A sprung drive wheel needs a firm end to its upward travel. This spacer hangs a bought rubber buffer at the right height. Measure downward from the underside of the bridge above.

- Bridge: 3 mm steel, with a 6.6 mm hole on the spacer's axis.
- Buffer: 20 mm in diameter and 20 mm high, with an M6 stud 12 mm long on its upper face.
- The wheel carrier's top rests at 69 mm and must meet the buffer after 12 mm of travel.
- Springs stand on both sides, their nearest surfaces 32.5 mm from the axis.
- Worst load: 1.9 kN in compression, if the machine and a sitter came down on one wheel.
- 600 pieces a year.

The carrier must stop 69 - 12 = 57 mm below the bridge. The buffer takes 20 mm of that, so the spacer is 37 mm long.

Round 6061-T6 bar of 20 mm matches the buffer and backs its whole upper face. Around an M6 thread the section is 286 mm², so 1.9 kN gives less than 7 MPa. The diameter follows from the buffer, not from strength.

The bar is turned to length with 0.5 mm chamfers, drilled through at 5 mm, and tapped M6 for 16 mm from each end. The buffer's stud takes 12 mm of thread below, and a screw through the bridge has its own thread above. A through hole clears chips and needs no depth control. The part is the same both ways up.

CAD program (CadQuery, mm):

```python
"""Bump post. Its z runs upward from its lower end, 37 mm below the bridge's underside.

AXLE_Z, BUFFER_Z and BRIDGE_Z are heights above the ground; CARRIER_Z is measured from the axle.
"""

import cadquery as cq

PITCH = {3: 0.5, 4: 0.7, 5: 0.8, 6: 1, 8: 1.25}
WHEEL_D = 140
AXLE_Z = WHEEL_D / 2
BUMP = 12
CARRIER_Z = (-1, 61)
BRIDGE_Z = 200
BUFFER_D, BUFFER_H, BUMP_THREAD = 20, 20, 16
BUFFER_Z = AXLE_Z + CARRIER_Z[1] + BUMP
BUMP_POST_L = BRIDGE_Z - BUFFER_Z - BUFFER_H


def make_bump_post(edge=0.5):
    return (
        cq.Workplane("XY")
        .circle(BUFFER_D / 2)
        .extrude(BUMP_POST_L)
        .faces("<Z or >Z")
        .edges()
        .chamfer(edge)
        .faces(">Z")
        .workplane(origin=(0, 0, 0))
        .hole(6 - PITCH[6])
        .faces("<Z")
        .workplane(origin=(0, 0, 0))
        .hole(6, BUMP_THREAD)
        .faces(">Z")
        .workplane(origin=(0, 0, 0))
        .hole(6, BUMP_THREAD)
    )


result = make_bump_post()
```
